A foosball figure is to be solid ABS with a smooth, seamless outside. It is too thick to mould at once, so an inner piece is moulded first and the coloured outside is moulded over it. Design the inner piece. Heights are from the axis of the rod that the figure sits on.

- The finished figure runs from 34.5 mm above the axis to 69 mm below. At the axis its body is 23.5 mm deep, front to back, and 25 wide. 10 mm below the axis it is still 20 mm deep. Its head is up to 18 mm across, its neck 9, and its foot 21 mm wide and about 10 deep. The two legs are joined, together 18 mm wide at 28 mm below the axis and 14 at 53 below, and at least 8 deep.
- A 12.85 mm bore for the rod runs from side to side.
- A 3.5 mm screw crosses the bore from front to back, and must bite in the outer plastic.
- The piece must sit firmly on the second mould's pins, which fill the bore.
- None of it may show in the finished figure.
- It must bond to the outside, which takes the kicks.

540,000 are needed a year.

I mould the core in ABS too, so that the hot second shot bonds to it. Its job is to fill the middle of the figure, so that the outside is not thick enough to sink.

Around the bore is a sleeve 16.5 mm across and 14 long, with a wall of 1.8 mm. It slips over the mould's pins and carries the core, but round pins do not stop it from turning. Front and back, a 7 mm window goes through the sleeve. The outer plastic flows in there, so the screw passes through that and not through the core.

A flat column runs up and down from the sleeve, from 31 mm above the axis to 65 mm below, and so ends inside both head and foot. It is 12 mm deep just above and below the sleeve and 10 in the head, and thinner in the neck, legs and foot. Its width follows the figure: 13 mm in the trunk, 4.5 at the neck, 12 narrowing to 8 in the legs and 16 in the foot. Its oval sections taper toward front and back, which lets the mould open that way, while side slides form the bore.

The column is this deep because ABS is likely to sink above about 4 mm. Just below the sleeve it leaves (20 - 12) / 2 = 4 mm of outer plastic front and back, and in the head (18 - 10) / 2 = 4 mm. A column 6 mm deep would leave 7 and 6. In the corner between column and sleeve the outer plastic is still about 4.5 mm thick, and a faint dip may show there. The core itself may sink a little, but the outer shot fills its dips.

On the bore's pins alone, the core could swing or slide as the outer plastic rushes in. At its lower end the column has only 2.7 mm of cover, 65 mm from the axis, so a turn of little over 2° would make it show. I therefore ask the second mould's designer for four more pins, 3 mm thick, that hold the column from front and back, 27 mm above the axis and 62 below, and draw back flush once the mould is full but the plastic still soft. The column has a round seat for each, about 0.5 mm deep, which also keeps the core from sliding along the bore's pins. The outer plastic then fills the seats. Each pin may leave a faint ring on the figure.

The model, in CadQuery:

```python
"""Figure core."""

import cadquery as cq

ROD_D = 12.7  # 1/2 in tube
SHOULDER_W = 25
FIGURE_BORE = ROD_D + 0.15
# Height, depth, width: deep enough to leave about 4 mm of skin
CORE = [(31, 5, 6), (29, 10, 13), (21, 9, 10), (16, 4, 4.5), (12, 5, 9), (9, 12, 13), (-10, 12, 13),
        (-18, 8, 12.5), (-20, 6, 12.5), (-28, 5, 12), (-53, 3, 8), (-58.5, 3, 8), (-60, 4, 16), (-65, 2.5, 16)]
HOLD_D, HOLD_SEATS = 3.1, [(27, 4.4), (-62, 1.2)]  # seats for the second mould's 3 mm holding pins: height, floor from the middle
SLEEVE_D, SLEEVE_L, SLEEVE_WINDOW = 16.5, 14, 7  # the core's seat on the mould's pins


def ovals(rows, ruled=False):
    wires = [
        cq.Workplane("XY", origin=(0, 0, z)).ellipse(depth / 2, width / 2).val()
        for z, depth, width in rows
    ]
    return cq.Workplane(obj=cq.Solid.makeLoft(wires, ruled))


def figure_bore():
    return cq.Workplane("XZ").circle(FIGURE_BORE / 2).extrude(SHOULDER_W, both=True)


def core_blank():
    core = cq.Workplane("XZ").circle(SLEEVE_D / 2).extrude(SLEEVE_L / 2, both=True)
    core = core.union(ovals(CORE, ruled=True))  # before the windows, so that it doesn't block them
    for way in (1, -1):  # the skin flows through this window, and takes the screw
        window = cq.Solid.makeCone(
            SLEEVE_WINDOW / 2, SLEEVE_WINDOW / 2 + 0.3, SLEEVE_D,
            cq.Vector(0, 0, 0), cq.Vector(way, 0, 0),
        )
        core = core.cut(cq.Workplane(obj=window))
        for z, floor in HOLD_SEATS:
            seat = cq.Solid.makeCone(
                HOLD_D / 2, HOLD_D / 2 + 0.2, HOLD_D,
                cq.Vector(way * floor, 0, z), cq.Vector(way, 0, 0),
            )
            core = core.cut(cq.Workplane(obj=seat))
    return core


result = core_blank().cut(figure_bore())
```
